- Each end of a magnet rotor needs a place for balance weights: 1000 g mm in any direction, with weights of up to 5 g.
- The ring lies flat on the end of the core, which is 200 mm across. Magnets in the core reach 97 mm from the axis; the ring should keep them in and must not short their flux.
- It sits on a 90.04 mm shaft seat and is clamped by a 106 mm collar or a locknut. 12 mm of length is free.
- The rotor enters through a 203 mm stator bore.
- Up to 2000 rpm, about 100 °C.
- 600 a year.

Steel against the magnets' ends would carry flux from pole to pole, so the ring is aluminium. A laser-cut blank is turned on both faces, rim and bore.

At 196 mm across it covers the magnets, which reach a radius of 97, and stays inside the core's own outline, so it cannot be what touches the stator bore. The bore is 89.95 mm, 0.09 under the seat, and is shrunk on. Aluminium grows more than steel, and nearly all of that grip is gone at 100 °C; the clamping then holds the ring.

Twelve M10 holes go through on a 170 mm circle. A 5 g set screw there corrects 5 × 85 = 425 g mm. Even midway between holes, four screws give 2 × 425 × (cos 15° + cos 45°) = 1420 g mm, above the 1000 asked.

The model, in CadQuery:

```python
"""Balance ring. z = 0 lies on the core. The rotor is balanced with half a key; set screws of up to 5 g are glued into these holes as the machine asks."""

import cadquery as cq

CORE_SEAT_D = 90
RING_D, RING_T, RING_HOLES, RING_HOLES_PCD, RING_THREAD = 196, 12, 12, 170, 10
RING_BORE = CORE_SEAT_D - 0.05

result = (
    cq.Workplane("XY")
    .circle(RING_D / 2)
    .circle(RING_BORE / 2)
    .extrude(RING_T)
    .edges("%CIRCLE")
    .chamfer(0.5)
    .faces(">Z")
    .workplane(origin=(0, 0, RING_T))
    .polarArray(RING_HOLES_PCD / 2, 0, 360, RING_HOLES)
    .hole(RING_THREAD)
)
```
